- Plain bearing between the fixed cover of a pool robot and the head that swivels on it.
- Datum: swivel axis; z 0 is the cover's flat top, which is 130 mm across.
- Cover: a collar with a 60 mm bore reaches down to z −7.9. Four 3 mm air vents open in the flat top at radius 50 and must never be closed.
- Head, of ABS: a journal 54 mm in diameter passes through; its flat underside is at z 2.4 and extends beyond the cover's flat top.
- A retaining plate turns with the head below z −8.4. In water the head floats up 0.5 mm, until this plate meets the collar.
- Loads: 1.7 N sideways in water; about 10 N downward on land.
- The head is turned by only 85 mN m, endlessly, at about 30 rpm.
- Wet, with fine grit, and no grease. One per robot, 50,000 a year.

Low friction decides this part. Acetal runs wet on ABS, and at a friction of 0.2 the sideways load costs 0.2 × 1.7 N × 27 mm = 9 mN m of the 85 available. Each newton with which the head floats up adds about 0.2 × 1 N × 30 mm = 6 mN m, where the retaining plate rubs under the collar.

A sleeve fills the collar. Its 54.6 mm bore gives the journal 0.6 mm of play, enough for moulding tolerances and fine grit. A flange 1.6 mm thick covers the cover's top out to radius 66 and narrows the gap under the head to 0.8 mm, or 1.3 mm when the head floats up in water. Round the bore a bead stands 0.75 mm higher, so on land the head rides on a small radius and not on the whole flange.

Windows from radius 47 to 53 lie over the vents. The ring is loose and may creep round, so the eight spokes between the windows are only 2 mm wide and can't close a 3 mm vent. The mould parts at the outer rim, away from the sliding faces. The bore's core, though, shuts off at the sleeve's lower end, beside the journal, so the drawing must call for no flash on that edge.

CAD program (CadQuery, mm):

```python
"""Smoothing ring. The swivel's bearing, loose in the cover's collar and shut in by the head. On land the head rides on the bead round its bore.

Drawn where it stands in the robot: the roof of the plinth, which is the cover's flat top and z 0 in the brief, lies at z 126.6 here."""

import cadquery as cq

VENT = 3  # holes that let the air out as the robot sinks
PLINTH_R, PLINTH_Z = 65, 126.6
ROOF_VENTS = [(50, 45 + 90 * k) for k in range(4)]  # in the plinth's roof, under the head
NECK_R = 27
SWIVEL_PLAY = 0.3
COLLAR_R, COLLAR_Z = 30, 118.7
RING_T, RING_SPOKES = 1.6, (8, 2)  # spokes between its windows: how many, wide
PLATE_Z = 129

bore, top = NECK_R + SWIVEL_PLAY, PLINTH_Z + RING_T
vents, (spokes, wide) = ROOF_VENTS[0][0], RING_SPOKES

ring = (
    cq.Workplane("XZ")
    .polyline([(bore, COLLAR_Z), (COLLAR_R - 0.6, COLLAR_Z), (COLLAR_R - 0.2, COLLAR_Z + 0.6), (COLLAR_R - 0.1, PLINTH_Z),
               (PLINTH_R + 1, PLINTH_Z), (PLINTH_R + 0.95, top), (bore + 5, top),
               (bore + 4, PLATE_Z - 0.05), (bore + 0.7, PLATE_Z - 0.05), (bore + 0.1, PLATE_Z - 0.7)])
    .close()
    .revolve(360, (0, 0, 0), (0, 1, 0))
)

roof = cq.Workplane("XY", origin=(0, 0, PLINTH_Z))
bars = roof.polarArray(vents, 0, 360, spokes).rect(3 * VENT, wide).extrude(RING_T)
windows = roof.circle(vents + VENT).circle(vents - VENT).extrude(RING_T).cut(bars)  # windows over the plinth's vents

result = ring.cut(windows)
```
